This is the front wall of a small indoor humanoid's spine and pelvis, 20 a year. Measured from the waist axis, an upright motor case of 40.5 × 20 mm passes through from 10.25 mm above to 30.25 below, with a lead grommet 6 mm wide standing 2 mm out of its upper end; its flange, 19 mm wide and from 17 above to 37 below, has holes 14 above and 34 below, 5 mm either side; two 3.5 mm hip pivot screws sit 25 mm either side and 143.5 below; behind the wall, a level shelf has tongues centred 25 mm either side and 109.5 below, and two upright ribs have theirs 15 mm either side and 61.5 below, all 20 × 3 mm. Each leg swings 30° outward about its pivot, its bracket's nearest corner starting 35 mm outboard and 13 mm above that pivot, and the waist motor can apply 1.9 N m about its axis.

One flat piece can hold the waist motor and both hip pivots, which fixes their spacing without a joint between spine and pelvis. I laser-cut it from 3 mm black cast acrylic.

The top is a 22 mm radius about the waist axis, enough to surround the motor's flange. The plate widens to 58 mm beside the motor opening and narrows to 42 mm below the ribs. Its weakest section below the motor is at the lower end of the rib slots, with a modulus of about 750 mm³. Even if this wall took all 1.9 N m, the stress there would be 2.5 MPa.

The pelvis is 87 mm wide. That leaves 18.5 mm of plate outboard of each pivot, and about 5 mm to the leg's bracket at 30° of swing. The motor's flange holes are cut as short slots, one for each pair. The shelf and ribs enter 3.2 mm slots.

The part in OpenSCAD (millimetres):

```openscad
// Spine front, drawn flat about the waist axis with +Y up; PELVIS_TOP, PELVIS_BOTTOM and the constants ending in _Z are heights from the floor.

$fn = 96;

T = 3;  // cast acrylic sheet; set it to the batch's measured thickness, and the slots follow
PLAY = 0.2;  // of a tab in its slot
TAB = 20;
CORNER = 1.5;
HOLE = 3;  // clearance for a 4-40 screw
PIVOT_HOLE = 3.7;  // clearance for a 6-32 screw
SERVO_MID = 10;
// flange holes on 48 x 10
NEAR = -14;
FAR = 34;
ACROSS = 5;
GROMMET = [2, 6, 4];
SERVO_WINDOW = [41, 20.5];
HIP_ROLL_X = 25;
HIP_ROLL_Z = 426;
WAIST_Z = 569.5;
SPINE_HALF = 21;
SPINE_FLARE = 29;
SPINE_CROWN = 22;
SPINE_WIDEST_Z = 549;
SPINE_NARROW_Z = 492;
PELVIS_HALF = 43.5;
PELVIS_TOP = 467;
PELVIS_BOTTOM = 405.5;
PELVIS_R = 8;
SPINE_SLOT = [6, 18];
SPINE_SLOT_Z = 485;
SPINE_RIB_X = 15;
SPINE_RIB_Z = 508;
EAST = 0;
NORTH = 90;
SOUTH = 270;

// Points of an arc about (x, y), from angle a to angle b.
function arc(x, y, radius, a, b, steps = $fn / 4) =
    [for (i = [0 : steps])
        let (angle = a + (b - a) * i / steps)
        [x + radius * cos(angle), y + radius * sin(angle)]];

// The corners of a right half, from the bottom up, and those of the left half.
function both_sides(corners) = concat(
    corners,
    [for (i = [len(corners) - 1 : -1 : 0]) [-corners[i][0], corners[i][1]]]
);

// Where the line from (x, y) touches a circle about the origin, on its anticlockwise side.
function tangent(x, y, radius) =
    let (angle = atan2(y, x) + acos(radius / norm([x, y])))
    [radius * cos(angle), radius * sin(angle)];

module tab_slot(x, y, along, length = TAB) {
    translate([x, y])
        rotate(along)
            square([length + PLAY, T + PLAY], center = true);
}

module window(x, y, size, radius = 1) {
    translate([x, y])
        offset(r = radius)
            square([size[0] - 2 * radius, size[1] - 2 * radius], center = true);
}

// Window of a standard servo whose output is at (x, y), with a notch for its grommet. Each pair of flange holes is a slot.
module servo_seat(x, y, along) {
    translate([x, y])
        rotate(along) {
            translate([SERVO_MID, 0])
                square(SERVO_WINDOW, center = true);
            translate([NEAR, -(GROMMET[1] + 0.5) / 2])
                square([-NEAR, GROMMET[1] + 0.5]);
            for (end = [NEAR, FAR])
                hull()
                    for (s = [1, -1])
                        translate([end, s * ACROSS])
                            circle(d = HOLE);
        }
}

// Spine and pelvis in one, about the waist axis.
module spine_outline() {
    widest = [SPINE_FLARE, SPINE_WIDEST_Z - WAIST_Z];
    bottom = PELVIS_BOTTOM - WAIST_Z;
    top = PELVIS_TOP - WAIST_Z;

    difference() {
        union() {
            circle(SPINE_CROWN);
            polygon(both_sides(concat(
                arc(PELVIS_HALF - PELVIS_R, bottom + PELVIS_R, PELVIS_R, -90, 0),
                arc(PELVIS_HALF - PELVIS_R, top - PELVIS_R, PELVIS_R, 0, 90),
                arc(SPINE_HALF + CORNER, top + CORNER, CORNER, 270, 180),
                [
                    [SPINE_HALF, SPINE_NARROW_Z - WAIST_Z],
                    widest,
                    tangent(widest[0], widest[1], SPINE_CROWN)
                ]
            )));
        }
        window(0, SPINE_SLOT_Z - WAIST_Z, SPINE_SLOT, 2);
        for (s = [1, -1])
            tab_slot(s * SPINE_RIB_X, SPINE_RIB_Z - WAIST_Z, NORTH);
    }
}

linear_extrude(T, center = true)
    difference() {
        spine_outline();
        servo_seat(0, 0, SOUTH);
        for (s = [1, -1]) {
            translate([s * HIP_ROLL_X, HIP_ROLL_Z - WAIST_Z])
                circle(d = PIVOT_HOLE);
            tab_slot(s * HIP_ROLL_X, HIP_ROLL_Z + FAR - WAIST_Z, EAST);
        }
    }
```
